The mower swings behind the robot on one upright pin, and pulling that pin is how the two are parted. Heights count down from the upper jaw's top face. Two steel jaws, each 6.35 mm thick with a 25 mm reamed hole, lie at 0 to 6.35 mm and at 154.15 to 160.5 mm. Between them turns the mower's barrel, in two oil-soaked bronze bushes of 25 mm bore and 20 mm length, with centres at 17.4 and 144.2 mm.

The pin sees 320 N m of pitching moment and 300 N of pull, while the bushes swing 30 degrees each way. It goes in and out from above with hand tools, must not work loose, and may reach 32 mm below the lower jaw. Mud and wet grass get everywhere. We build 20 a year.

The bushes fix the diameter, so the first question is whether 25 mm is enough. The jaws' mid-planes are 154 mm apart: 320 / 0.154 plus half the pull is 2.2 kN at each. The nearest bush centre is at most 14.2 mm away, which gives 32 N m and about 21 MPa. C45 steel has ample reserve. The bushes see 2.7 kN over 25 × 20 mm, or 5.4 MPa.

The pin is turned from bar against the tailstock and zinc plated. Its shank is 24.96 mm, for 0.04 mm of play in the holes. A 34 mm head, 6 mm thick, rests on the upper jaw; two flats 30 mm apart take a spanner while the nut is turned.

The shank ends 0.3 mm inside the lower jaw. The washer therefore seats on the jaw first, and the nut clamps the pin. A tight nut springs the jaws together by those 0.3 mm, until the washer meets the pin's shoulder; the barrel has 1 mm of play between the jaws and stays free. Below follows an M20 thread for a self-locking nut, ending 30 mm under the jaw. The shank's end is tapered to find the lower hole.

CAD program (build123d, mm):

```python
"""Yaw pin. z = 0 is the upper jaw's top face and z points up, so heights below that face are negative."""

import math
from functools import cache
from build123d import *

TUBE = 31.75
CENTRE_D = 4  # centre holes
SIDES = (-1, 1)
FRAME_LOW, FRAME_TOP = 104, 328
POST_L = FRAME_TOP - FRAME_LOW - 2 * TUBE
PIN_D, PIN_PLAY, PIN_HEAD, PIN_HEAD_T, PIN_THREAD_L = 25, 0.04, 34, 6, 30
END_PLAY = 0.3
STANDING = (Align.CENTER, Align.CENTER, Align.MIN)


def turned(profile, mode=Mode.ADD):
    """Revolves an outline of (diameter, z) corners about z."""
    with BuildSketch(Plane.XZ) as section:
        Polygon(*[(d / 2, z) for d, z in profile], align=None)
    revolve(section.sketch, Axis.Z, mode=mode)


def centre_hole(z, inward):
    """60 degrees, for the tailstock."""
    turned([(0, z), (CENTRE_D, z), (0, z + inward * CENTRE_D / 2 / math.tan(math.radians(30)))], Mode.SUBTRACT)


RELIEF = {16: (13, 3), 20: (16.4, 4)}  # diameter and width of a thread's run-out groove
YAW_PIN_END = -POST_L - PIN_THREAD_L
YAW_PIN_SHANK = [(16.4, YAW_PIN_END), (20, YAW_PIN_END + 1.8), (20, END_PLAY - POST_L), (PIN_D - 2, END_PLAY - POST_L), (PIN_D - PIN_PLAY, END_PLAY + 2 - POST_L), (PIN_D - PIN_PLAY, 0), (PIN_HEAD - 1, 0), (PIN_HEAD, 0.5), (PIN_HEAD, PIN_HEAD_T - 1)]
YAW_PIN_FLATS = 30


def relief(size, shoulder, toward):
    d, width = RELIEF[size]
    turned([(d, shoulder), (size, shoulder), (size, shoulder + toward * width), (d, shoulder + toward * width)], Mode.SUBTRACT)


@cache
def make_yaw_pin():
    with BuildPart() as pin:
        turned([(0, YAW_PIN_END), *YAW_PIN_SHANK, (PIN_HEAD - 2, PIN_HEAD_T), (0, PIN_HEAD_T)])
        relief(20, END_PLAY - POST_L, -1)
        centre_hole(YAW_PIN_END, 1)
        with Locations(*[(0, s * (YAW_PIN_FLATS + 10) / 2, 0) for s in SIDES]):
            Box(PIN_HEAD, 10, PIN_HEAD_T, align=STANDING, mode=Mode.SUBTRACT)  # spanner flats
    return pin.part


result = make_yaw_pin()
```
